- A hollow torch conduit starts on top of a welding robot's forearm. This part holds its end fitting level, pointing forward, with the rear open to the wire feeder.
- Datum: the flat plate it stands on; x forward from the elbow axis, y to the left of the forearm's middle.
- Two M6 screws at x = 110, y = ±20, shared with the plate below.
- Fitting: M25 × 1.5 thread, axis at y = 22, 27 mm above the plate. Its shoulder is Ø34, and it needs a face at x = 131. A nut 30 mm across flats goes on behind.
- The conduit pulls and twists as the wrist moves.
- Hot spatter lands here.
- One per robot, 1,000 a year.

Spatter and a tugging conduit suit 3 mm stainless sheet: it needs no paint, and one bend makes the whole part. Laser cutting needs no tool at this volume.

The foot is 72 mm wide and 33 mm long, with two Ø6.6 holes 40 mm apart. They lie 18 mm behind the upright leg, so the screw heads clear the bend and the nut.

The leg's front face is at x = 131. Only the part behind the fitting rises to 47 mm, as an ear 40 mm wide; the rest stops at 18 mm. The Ø25.4 hole is centred in the ear and keeps 7.3 mm of metal at both sides and on top. That also gives the Ø34 shoulder a full seat.

The ear's top corners have a 19 mm radius, so the conduit finds no sharp corner to rub on. Tumbling breaks the other edges.

The model, in CadQuery:

```python
"""Entry bracket. x and z are as in the brief; y starts in the middle of the foot, 6 mm left of the forearm's middle."""

import cadquery as cq

PLATE_T = 3
PLATE_SPOTS = [(x, y) for x in (10, 110) for y in (-20, 20)]
ENTRY_X, ENTRY_Y, ENTRY_EYE, ENTRY_H = (98, 131), (-30, 42), (22, 27), 47  # the tool conduit starts level on a bracket, open toward the wire feeder
ENTRY_MIDDLE = sum(ENTRY_Y) / 2
ENTRY_SCREW_HOLE = 6.6  # medium clearance for M6 to ISO 273
FITTING_HOLE = 25.4

side = (ENTRY_Y[1] - ENTRY_Y[0]) / 2
ear = side - 2 * (ENTRY_Y[1] - ENTRY_EYE[0])
back, front = ENTRY_X
bend = 2 * PLATE_T  # outside radius; the inside radius is one thickness

# The section of a sheet that is bent square
sheet = (
    cq.Workplane("XZ")
    .moveTo(back, 0)
    .lineTo(front - bend, 0)
    .tangentArcPoint((front, bend), relative=False)
    .lineTo(front, ENTRY_H)
    .lineTo(front - PLATE_T, ENTRY_H)
    .lineTo(front - PLATE_T, bend)
    .tangentArcPoint((front - bend, PLATE_T), relative=False)
    .lineTo(back, PLATE_T)
    .close()
    .extrude(side, both=True)
)

# The outline of the upright, seen along x
outline = (
    cq.Workplane("YZ", origin=(back, 0, 0))
    .polyline([(-side, 0), (side, 0), (side, ENTRY_H), (ear, ENTRY_H), (ear, 18), (-side, 18)])
    .close()
    .extrude(front - back)
    .edges("|X").edges(">>Z[1]").fillet(4)
    .edges("|X").edges(">Z").fillet(19)
)

screws = (
    cq.Workplane("XY")
    .pushPoints([(x, y - ENTRY_MIDDLE) for x, y in PLATE_SPOTS[2:]])
    .circle(ENTRY_SCREW_HOLE / 2)
    .extrude(PLATE_T)
)
fitting = (
    cq.Workplane("YZ", origin=(front - PLATE_T, 0, 0))
    .center(ENTRY_EYE[0] - ENTRY_MIDDLE, ENTRY_EYE[1])
    .circle(FITTING_HOLE / 2)
    .extrude(PLATE_T)
)

result = sheet.intersect(outline).cut(screws).cut(fitting)
```
